This gear turns the valve spindle of a pool cleaner, once in 43 seconds, and steadies the spindle's upper end.

Datum: the shoulder on the spindle where its two flats begin, z=0, z upward. From there to z=9.2 mm the acetal spindle is 9.7 mm across with flats 8 mm apart, all narrowing 0.6 degrees a side. An 11-tooth pinion, module 0.8, profile shift +0.35, runs 24 mm from the axis, with its teeth from z=3.4 to 8.9. Under it, on the same axis, is a wheel of 30.6 mm diameter with its top at z=3.4. The case has a 14.2 mm bearing from z=9.7 to 13.8, and its inner wall is 21.6 mm from the axis.

A jammed valve loads the gear with 1.3 N m. No grease, only pool water. The gear must stay on the spindle without a screw. Yearly need: 20,000.

At module 0.8, a 24 mm centre distance means 60 teeth in all, so this gear has 49. With a shift of -0.35 to suit the pinion, it is 40.2 mm across and clears the case's wall by about 1.5 mm.

In a jam, 1.3 N m at 19.6 mm puts 66 N on one tooth. The rim is therefore 5.2 mm wide, from z = 4 to 9.2, and meets the pinion over 4.9 mm. It starts 0.6 mm above the wheel below.

The hub is 14 mm across. Below the teeth it runs down to the spindle's shoulder, passing the neighbouring wheel's edge with 1.7 mm to spare. Above them it is the journal, close to the mesh, so the load hardly tips the spindle.

The bore copies the tapered flats, 0.03 mm smaller, so the gear is pushed down to the shoulder and grips. Acetal runs well in the wet bearing. The gate is on the hub's upper end, off the teeth and the journal's surface.

CAD program (build123d, mm):

```python
"""Output gear. It sits on the spindle's flats; above the teeth its hub is a journal.

The spindle's shoulder, z = 0 in the brief, is at z = 26 here.
"""

import math
from build123d import *

DRAFT = 1.0
BORE_DRAFT = 0.6
GLAND_WIDTH = 2.7
GLAND_STEP = 2
GLAND_DEPTH = GLAND_STEP + GLAND_WIDTH
MODULE = 0.8
OUTPUT_TEETH = 49
PRESSURE_ANGLE, SHIFT, BACKLASH = 20, 0.35, 0.15
LEVEL, FACE, OUTPUT_FACE, WHEEL_LIFT = 4.2, 2.6, 5.2, 0.3
GEAR_WEB = 1.6
HOUSING_TOP_Z = 11.5
LID_H = 2
LID_SPIGOT_H = 6
LID_TOP_Z, LID_END_Z = HOUSING_TOP_Z + LID_H, HOUSING_TOP_Z - LID_SPIGOT_H
GEARS_Z = LID_TOP_Z + 0.4
OUTPUT_Z = GEARS_Z + 3 * LEVEL + WHEEL_LIFT + FACE + 0.6
OUTPUT_TOP_Z = OUTPUT_Z + OUTPUT_FACE
OUTPUT_HUB_D, OUTPUT_HUB_Z, JOURNAL_END_Z = 14, 26, 39.8  # the output gear's hub runs in the case's roof, right over the mesh: with all play taken, the contact ratio is 1.2
SHAFT_D = 10
SHAFT_FLATS = 8
OUTPUT_PRESS = 0.03


def taper(length, angle=DRAFT):
    return abs(length) * math.tan(math.radians(angle))


def turned(profile, axis=Axis.Z):
    """A solid of revolution from (radius, place along the axis) points, about Z or X."""
    points = [(r, 0, s) if axis == Axis.Z else (s, r, 0) for r, s in profile]
    return Solid.revolve(Face(Wire.make_polygon(points)), 360, axis)


def gear_outline(teeth, shift):
    """An involute spur gear's face, with a tooth on +x."""
    pitch, alpha = MODULE * teeth / 2, math.radians(PRESSURE_ANGLE)
    base, tip, root = pitch * math.cos(alpha), pitch + MODULE * (1 + shift), pitch - MODULE * (1.25 - shift)
    thickness = MODULE * (math.pi / 2 + 2 * shift * math.tan(alpha)) - BACKLASH / 2
    involute = lambda angle: math.tan(angle) - angle
    half = lambda r: math.degrees(thickness / (2 * pitch) + involute(alpha) - involute(math.acos(min(base / r, 1))))
    radii = [root + (tip - root) * k / 5 for k in range(6)]
    edges = []
    for k in range(teeth):
        at = lambda r, angle: Vector(r, 0).rotate(Axis.Z, 360 * k / teeth + angle)
        edges += [Edge.make_spline([at(r, -half(r)) for r in radii]), Edge.make_three_point_arc(at(tip, -half(tip)), at(tip, 0), at(tip, half(tip))),
                  Edge.make_spline([at(r, half(r)) for r in radii[::-1]]), Edge.make_three_point_arc(at(root, half(root)), at(root, 180 / teeth), at(root, 360 / teeth - half(root)))]
    return Face(Wire(edges))


def wheel(teeth, z, width, hub_d):
    """A toothed rim that stands on z, with a thinner web in its middle."""
    rim = MODULE * teeth / 2 - 4 * MODULE
    with BuildPart() as disc:
        extrude(gear_outline(teeth, -SHIFT).moved(Location((0, 0, z))), amount=width, dir=(0, 0, 1))
        for way in (-1, 1):
            face, floor = z + (width + way * width) / 2, z + (width + way * GEAR_WEB) / 2
            add(turned([(hub_d / 2 + 0.3, face), (rim, face), (rim - 0.5, floor), (hub_d / 2 + 0.8, floor)]), mode=Mode.SUBTRACT)
    return disc.part


def shaft_radius(z):
    """The spindle's upper end tapers from its O-ring's seat."""
    return SHAFT_D / 2 - taper(z - LID_END_Z - GLAND_DEPTH, BORE_DRAFT)


def flatted_shaft(top, less=0.0):
    """The spindle's end with its two flats, or, a little smaller, the bore that grips it."""
    with BuildPart() as shaft:
        with BuildSketch(Plane.XY.offset(OUTPUT_HUB_Z)):
            Circle(shaft_radius(OUTPUT_HUB_Z) - less / 2)
            Rectangle(SHAFT_FLATS - less, 2 * SHAFT_D, mode=Mode.INTERSECT)
        extrude(amount=top - OUTPUT_HUB_Z, taper=BORE_DRAFT)
    return shaft.part


def output_bore():
    return flatted_shaft(JOURNAL_END_Z, OUTPUT_PRESS)


hub, lean = OUTPUT_HUB_D / 2, taper(JOURNAL_END_Z - OUTPUT_TOP_Z, BORE_DRAFT)
with BuildPart() as gear:
    add(wheel(OUTPUT_TEETH, OUTPUT_Z, OUTPUT_FACE, OUTPUT_HUB_D))
    add(turned([(0, OUTPUT_HUB_Z), (hub - lean, OUTPUT_HUB_Z), (hub, OUTPUT_Z), (hub, OUTPUT_TOP_Z), (hub - lean, JOURNAL_END_Z - 0.6), (hub - lean - 0.6, JOURNAL_END_Z), (0, JOURNAL_END_Z)]))
    add(output_bore(), mode=Mode.SUBTRACT)

result = gear.part
```
